Folding propeller blades swing on two steel spacers, and this part ties the spacers' upper ends together. The spacers stand 38 mm apart, are 8 mm across with a 4.2 mm bore for an M4 screw, and rise 8 mm above the hub, into which they are sunk by 2 mm. Each blade pulls its spacer outward with about 1 kN, centred 3.65 mm above the hub. On top of each blade lies a spring washer, 14 mm across, that needs a flat face to press against. The assembly turns at up to 5,000 rpm in spray mist. A year's supply is 24,000.

The blades pull in opposite directions, so a flat link between the spacers can balance one against the other. Without it each spacer would stand as a cantilever, with 1,000 N x 3.65 mm = 3.65 N m at the hub's face.

The link is 52 x 14 mm with round ends, 2 mm thick, and has two 4.2 mm holes 38 mm apart. The 14 mm width covers the spring washers. The screws clamp it hard on the spacers, so the blades stay free to swing below it.

The weakest section is beside a hole: (14 - 4.2) x 2 = 19.6 mm². Even if the link took a whole blade's pull, the stress would be 1,000/19.6 = 51 MPa. 6061-T6 yields above 240 MPa and keeps the rotating mass low. A flat outline with two holes, 24,000 times a year, is pierced and blanked in one stroke, then painted. A 9 mm circle round each hole is masked on both faces: paint under the screw's head or on the 8 mm spacer would creep, and a screw this short, stretched by only some 0.02 mm, would lose its grip.

The part in build123d (millimetres):

```python
"""Hub strap. Screwed tight on the two spacers, so that it shares the blades' pull of 1 kN with the hub."""

from build123d import *

BLADE_PIVOT = 19
HUB_STRAP_T = 2
SPACER_BORE = 4.2


def at(x=0, y=0, z=0, plane=Plane.XY):
    """That plane, moved to a point."""
    return Plane((x, y, z), plane.x_dir, plane.z_dir)


def oblong(w, h, r, plane=Plane.XY):
    """A sketch of a rectangle with round corners; r = None rounds its ends fully."""
    with BuildSketch(plane) as sketch:
        SlotOverall(w, h) if r is None else RectangleRounded(w, h, r) if r else Rectangle(w, h)
    return sketch.sketch


def feature(solid, planes, mode=Mode.ADD):
    """Adds or cuts a solid on one plane, or on each of a pattern of planes."""
    with Locations(planes):
        add(solid, mode=mode)


def blended(sections, planes=Plane.XY, mode=Mode.ADD):
    """A ruled loft through sketches, which gives a feature its draft."""
    feature(loft(sections, ruled=True, mode=Mode.PRIVATE), planes, mode)


def pad(w, h, r, start, end, planes=Plane.XY, taper=0.0, mode=Mode.ADD):
    """A pad, rib or pocket of w x h at start; each side grows by taper toward end."""
    first, more = oblong(w, h, r, at(z=start)), taper * abs(end - start)
    if taper:
        blended([first, oblong(w + 2 * more, h + 2 * more, r and r + more, at(z=end))], planes, mode)
    else:
        feature(extrude(first, end - start, dir=(0, 0, 1), mode=Mode.PRIVATE), planes, mode)


with BuildPart() as strap:
    pad(2 * BLADE_PIVOT + 14, 14, None, 0, HUB_STRAP_T)
    with PolarLocations(BLADE_PIVOT, 2):
        Hole(SPACER_BORE / 2)

result = strap.part
```
